- Job: keep a robot's battery in place on the hull floor and give its two hold-down straps something to screw to.
- Datum: middle of the battery on the floor, x forward, y left.
- Battery: 240 (x) × 320 (y) × 180 mm high, edges rounded 5 mm, 19 kg, lifted in from above.
- Straps cross in x at y = ±100. Each foot is 2.28 mm thick and 25 mm wide, with an M6 × 8 screw at x = ±141.
- Floor: flat steel sheet, 2.28 mm, which must not be pierced. It is flat to x = 160; posts stand behind x = -166, and the side walls at y = ±198.
- Load: 3 g in any direction, or 560 N.
- Damp hull interior.
- 60 a year.

The floor may not be pierced, so the frame is welded to it and carries the threads itself. Mild steel S235 welds readily to the sheet. One laser-cut plate does the whole job, without bends.

The opening is 242 × 322 mm, 1 mm clear of the battery all round. The battery's rounded lower edge leaves only the top 1.35 mm of the frame to bear on. At 3 g it presses hardest on a short side, with 560 / (230 × 1.35) = 1.8 MPa, so 10 mm rails are ample.

Four ears reach out to x = ±153 for the strap screws, 12 mm beyond each thread's centre. The 6.35 mm thickness is set by those screws: an M6 × 8 under a 2.28 mm foot enters 5.7 mm, and stops 0.6 mm short of the floor. The threads are cut right through. Paint protects the rest.

The part in CadQuery (millimetres):

```python
"""Battery frame. Welded to the floor round the battery"""

import cadquery as cq

PLATE = 6.35
BATTERY = (240, 320, 180)
STRAP_Y, STRAP_HOLE_X = 100, 141
STRAP_SCREWS = [(a * STRAP_HOLE_X, b * STRAP_Y) for a in (-1, 1) for b in (-1, 1)]


def rounded_plate(width, height, radius, points=((0, 0),)):
    """Plates with rounded corners, centred on the points."""
    return (
        cq.Workplane("XY")
        .pushPoints(points)
        .rect(width, height)
        .extrude(PLATE)
        .edges("|Z")
        .fillet(radius)
    )


frame = rounded_plate(BATTERY[0] + 22, BATTERY[1] + 22, 8)
straps = rounded_plate(2 * STRAP_HOLE_X + 24, 40, 6, [(0, -STRAP_Y), (0, STRAP_Y)])
opening = rounded_plate(BATTERY[0] + 2, BATTERY[1] + 2, 4)

result = (
    frame.union(straps)
    .cut(opening)
    .faces(">Z")
    .workplane(origin=(0, 0, PLATE))
    .pushPoints(STRAP_SCREWS)
    .hole(6)
)
```
